A removable probe is held in a pipe branch by this part, 3,000 a year. Datum is the branch's flat mouth, heights upward. The branch has an external M30 x 1.5 thread from 0 down to -7.5 mm, and an 18 mm neck below -9 mm.

The probe's collar, 28 mm across, rests on the mouth and ends at +4 mm. Above it runs a 21 mm shank, up to a 24 mm hexagon at +15 mm. The part must stay on the shank when undone, yet lift clear of the thread.

If the probe is turned wrongly, its collar sits 8.2 mm too high; the thread must then not catch. Gas pushes the probe out with 322 N, or 483 N in test, and a knock tips the collar with 28 N·m. Branch and probe are stainless 316, in damp air at up to 180 °C. Fitters use ordinary spanners.

Hexagon bar in stainless 316, 36 mm across flats, gives the spanner its faces for free; the rest is turned. It matches the branch against rust, and anti-seize keeps like steels from galling.

A 3 mm shoulder with a 22 mm bore bears on the collar and passes the shank. At 30 N·m the nut pulls with about 30 / (0.2 x 0.03) = 5 kN, against 0.5 kN of thrust and 28 / 0.014 = 2 kN from tipping. The shoulder's shear is 5,000 / (π x 28 x 3) = 19 MPa.

The thread starts 11.5 mm below the shoulder. With the collar 8.2 mm high, that leaves it 0.7 mm above the branch, so it can't catch. The nut is 16 mm tall and its top sits at +7 mm. It can rise 8 mm before it meets the hexagon, and needs 7.5 mm to leave the thread. Recesses of 30.5 mm clear the collar and the thread's lower end.

The part in build123d (millimetres):

```python
"""Union nut. Heights count from the pipe's axis, 49 mm below the branch's mouth."""

from math import radians, tan
from build123d import *

NUT_AF, NUT_FOOT, NUT_TOP, NUT_BORE = 36, 40, 56, 22
UNION_M = 30
SOCKET_HEAD = 41.5
SOCKET_TOP = 49
COLLAR_TOP = 53
RELIEF_D = 30.5
DRAFT = 1


def lean(length, angle=DRAFT):
    return abs(length) * tan(radians(angle))


def turned(points, mode=Mode.ADD, axis=Axis.Z):
    """Revolves an outline of (diameter, height) in the open part; a third number is the radius of a clockwise arc to that point."""
    with BuildSketch(Plane.XZ if axis == Axis.Z else Plane.XY) as outline:
        with BuildLine():
            for (d0, h0, *_), (d, h, *radius) in zip(points, [*points[1:], points[0]]):
                (RadiusArc if radius else Line)((d0 / 2, h0), (d / 2, h), *radius)
        make_face()
    return revolve(outline.sketch, axis, mode=mode)


NUT_CORNER = (NUT_AF - 1, NUT_AF + 7, lean(4, 30))

small, large, drop = NUT_CORNER
with BuildPart() as nut:
    with BuildSketch(Plane.XY.offset(NUT_FOOT)):
        RegularPolygon(NUT_AF / 2, 6, major_radius=False)
    extrude(amount=NUT_TOP - NUT_FOOT)
    turned([(RELIEF_D, NUT_FOOT), (small, NUT_FOOT), (large, NUT_FOOT + drop), (large, NUT_TOP - drop), (small, NUT_TOP),
            (NUT_BORE, NUT_TOP), (NUT_BORE, COLLAR_TOP), (RELIEF_D, COLLAR_TOP), (RELIEF_D, SOCKET_TOP), (UNION_M, SOCKET_TOP),
            (UNION_M, SOCKET_HEAD), (RELIEF_D, SOCKET_HEAD)], Mode.INTERSECT)

result = nut.part
```
